The moving table of a slide carries 50 kg and a 500 N push, on fixtures with M6 holes on a 50 mm grid over a 100 mm square. Measured from its centre, x toward the motor, it lies on four guide blocks 45 square at (±48, ±45), each with M5 threads 11 deep on 30 × 32, and on a nut housing at (−40, 0) with M5 threads on 30 × 38, all with their tops in one plane; the nut's flange, from x −19 to −9, just touches that plane over 27 mm of width, and at full travel a bearing block 38 wide passes 1 mm beneath, from the motor edge to just past the centre. The end stops are 700 apart and the stroke is 550, so the length is 150; a stall presses an edge with 3.8 kN, and 300 are made a year.

Everything below is screwed on from above, so the heads must sink out of the fixture's way. 12 mm plate takes counterbores 5.5 deep for M5 heads 5 high and leaves 6.5 under them.

The plate is 6061-T6, 150 × 150, faced on both sides, with all holes milled from one set-up. The 20 screw holes are 5.5 wide, so the plate accepts blocks and housing where they already stand and doesn't pull the guides sideways.

Eight M6 threads lie at the corners and mid-sides of the 100 mm square. Seven go through. The one at (50, 0) passes over the bearing block with 1 mm to spare, so it is blind, threaded 9 deep, and no screw can come out below.

A pocket 18 × 40 and 0.5 deep keeps the plate off the nut's flange. Without it the plate could rest there instead of on its blocks.

CAD program (CadQuery, mm):

```python
"""Carriage plate."""

import cadquery as cq

EDGE = 0.5  # broken edges
PITCH = {3: 0.5, 4: 0.7, 5: 0.8, 6: 1.0}  # ISO metric coarse
CLEAR = {3: 3.4, 5: 5.5, 6: 6.6}  # ISO 273 medium
SINK = {5: (10, 5.5), 6: (11, 6.5)}  # counterbores for cap screws: diameter, depth
RAIL_Y = 45
BLOCK_X = 48
BLOCK_HOLES = [(x, y) for x in (-15, 15) for y in (-16, 16)]
CARRIAGE_L, CARRIAGE_W = 150, 150
CARRIAGE_T = 12
PAYLOAD_PITCH = 50
PAYLOAD_HOLES = [(i * PAYLOAD_PITCH, j * PAYLOAD_PITCH) for i in (-1, 0, 1) for j in (-1, 0, 1) if i or j]  # M6
BLIND_HOLE, BLIND_TAP = (PAYLOAD_PITCH, 0), 9  # blind, as it passes 1 over the bearing block: its screw goes in 9 at most
THROUGH_HOLES = [hole for hole in PAYLOAD_HOLES if hole != BLIND_HOLE]
BLOCKS = [(x, y) for y in (-RAIL_Y, RAIL_Y) for x in (-BLOCK_X, BLOCK_X)]
HOUSING_X = -40  # off centre, so that the carriage runs over the bearing block
HOUSING_L = 42
HOUSING_HOLES = [(x, y) for x in (-15, 15) for y in (-19, 19)]
FLANGE_RELIEF, FLANGE_RELIEF_DEEP = (18, 40, 5.5), 0.5  # length, width, radius: keeps the plate off the nut's flange
CARRIAGE_SCREWS = ([(bx + x, by + y) for bx, by in BLOCKS for x, y in BLOCK_HOLES]
                   + [(HOUSING_X + x, y) for x, y in HOUSING_HOLES])
FLANGE_T = 10
FLANGE_X = HOUSING_X + (HOUSING_L + FLANGE_T) / 2


def drilled_depth(d, tapped):
    """The tap drill runs two pitches past the thread."""
    return tapped + 2 * PITCH[d]


relief_l, relief_w, relief_r = FLANGE_RELIEF
relief = (
    cq.Workplane("XY")
    .center(FLANGE_X, 0)
    .rect(relief_l, relief_w)
    .extrude(FLANGE_RELIEF_DEEP)
    .edges("|Z")
    .fillet(relief_r)
)

plate = (
    cq.Workplane("XY")
    .box(CARRIAGE_L, CARRIAGE_W, CARRIAGE_T, centered=(True, True, False))
    .faces("<Z or >Z")
    .edges()
    .chamfer(EDGE)
    .faces(">Z")
    .workplane(origin=(0, 0, CARRIAGE_T))
    .pushPoints(CARRIAGE_SCREWS)
    .cboreHole(CLEAR[5], *SINK[5])
    .faces(">Z")
    .workplane(origin=(0, 0, CARRIAGE_T))
    .pushPoints(THROUGH_HOLES)
    .hole(6)
    .faces(">Z")
    .workplane(origin=(0, 0, CARRIAGE_T))
    .pushPoints([BLIND_HOLE])
    .cboreHole(6 - PITCH[6], 6, BLIND_TAP, drilled_depth(6, BLIND_TAP))
    .cut(relief)
)

result = plate
```
